Forty times a year we need a door for the control cabinet of an indoor rail cart. Measured from the cabinet's middle and underside, it is reached through an opening 414 mm wide, from 4 to 221 mm high. Behind it a frame carries a foam gasket 10 mm wide and thick, which must be pressed in 3 mm all round to keep out dust and splashes. Two weld-on hinges, 10 mm thick, hold its right edge at heights of 50 and 170 mm. One barrel bolt, 90 x 32 mm with six M3 screws, shuts it at the lower left, at a height of 37 mm. The door carries four 22 mm controls, a 16 mm socket with four M3 screws, and a speed knob with an M10 neck.

Two bolts at the left and two hinges at the right must press the whole gasket, so stiffness decides. A flat S235 plate 5 mm thick is (5/2)³ = 16 times as stiff as 2 mm sheet. It needs no folded rim, which would take up room at the gasket. The door weighs about 3.4 kg, which two hinges carry easily.

One bolt alone misses the 3 mm at the door's upper left corner, which nothing then holds. Pressed in 3 mm, soft foam pushes back with about 0.03 N/mm², or 360 N on 12 000 mm². The bolt takes half of this, 74 mm below mid-height, and that twists the plate by 180 x 74 x 400 / (80 000 x 212 x 5³/3) = 0.0075 rad. The corner, 180 mm above the bolt, would move out 1.4 mm; as the foam eases there, about 1 mm remains, and the gasket is pressed in only 2 mm. So the door has six more M3 threads for a second such bolt at the upper left, at a height of 185 mm, as far above mid-height as the first lies below it. The long edges then still bow by about 0.4 mm, which leaves 2.6 mm at their middle.

The cabinet's designer is asked for two things: a second 9.5 mm hole for the bolt in the left wall, 148 mm above the first, and the gasket's frame welded in 1 mm further forward. The foam is then pressed in 4 mm at bolts and hinges, the bow grows to 0.4 x 4/3 = 0.5 mm, and 3.5 mm remain at the middle, 0.5 mm of it for errors in welding. Without both, the gasket misses its 3 mm.

It measures 412 x 212 mm, 1 mm inside the opening on either side. The thickness also takes the sixteen M3 threads directly, so no nuts are needed behind bolts and socket.

The four 22.3 mm holes stand in a row at about mid-height, with the emergency stop near the middle. The socket follows to their right, and the knob sits lower. The bolts have the two left corners to themselves. Outline and large holes are laser-cut in one go. The M3 holes, which the model shows at the thread's 3 mm, are drilled to 2.5 mm and tapped, and the hinges are welded on before powder coating.

The model, in CadQuery:

```python
"""Cabinet door."""

import cadquery as cq

OPENING_W = 414
OPENING_H = 217
THIN = 2
CABINET_W = OPENING_W + 8
CABINET_H = OPENING_H + 8
DOOR_T = 5
DOOR_GAP = 3
DOOR_TOP_GAP = 6
DOOR_W, DOOR_H = CABINET_W - 2 * THIN - 2 * DOOR_GAP, CABINET_H - 2 * THIN - DOOR_GAP - DOOR_TOP_GAP
CONTROLS = {"lamp": (-134, 107), "key": (-74, 107), "stop": (-10, 107), "selector": (51, 103), "socket": (108, 102), "knob": (142, 67)}
CONTROL_HOLE, SOCKET_D, SOCKET_PITCH, POT_D = 22.3, 16, 20, 10
LATCH_X = -158
LATCH_Z = (37, 185)  # two bolts: the upper one holds the corner that the gasket would push out
LATCH_SCREWS = [(x, y) for x in (-38, 0, 38) for y in (-11, 11)]

DOOR_MID = THIN + DOOR_GAP + DOOR_H / 2
SOCKET_SCREWS = [(x * SOCKET_PITCH / 2, y * SOCKET_PITCH / 2) for x in (-1, 1) for y in (-1, 1)]
DOOR_HOLES = {CONTROL_HOLE: [CONTROLS[name] for name in ("lamp", "key", "stop", "selector")], SOCKET_D + 0.2: [CONTROLS["socket"]], POT_D + 0.2: [CONTROLS["knob"]]}
DOOR_THREADS = [(LATCH_X + x, height + z) for height in LATCH_Z for x, z in LATCH_SCREWS] + [(CONTROLS["socket"][0] + x, CONTROLS["socket"][1] + z) for x, z in SOCKET_SCREWS]

# y up from the cabinet's underside
door = cq.Workplane("XY").center(0, DOOR_MID).box(DOOR_W, DOOR_H, DOOR_T).edges("|Z").fillet(2)
for d, points in {**DOOR_HOLES, 3: DOOR_THREADS}.items():
    door = door.faces(">Z").workplane(origin=(0, 0, 0)).pushPoints(points).hole(d)

result = door
```
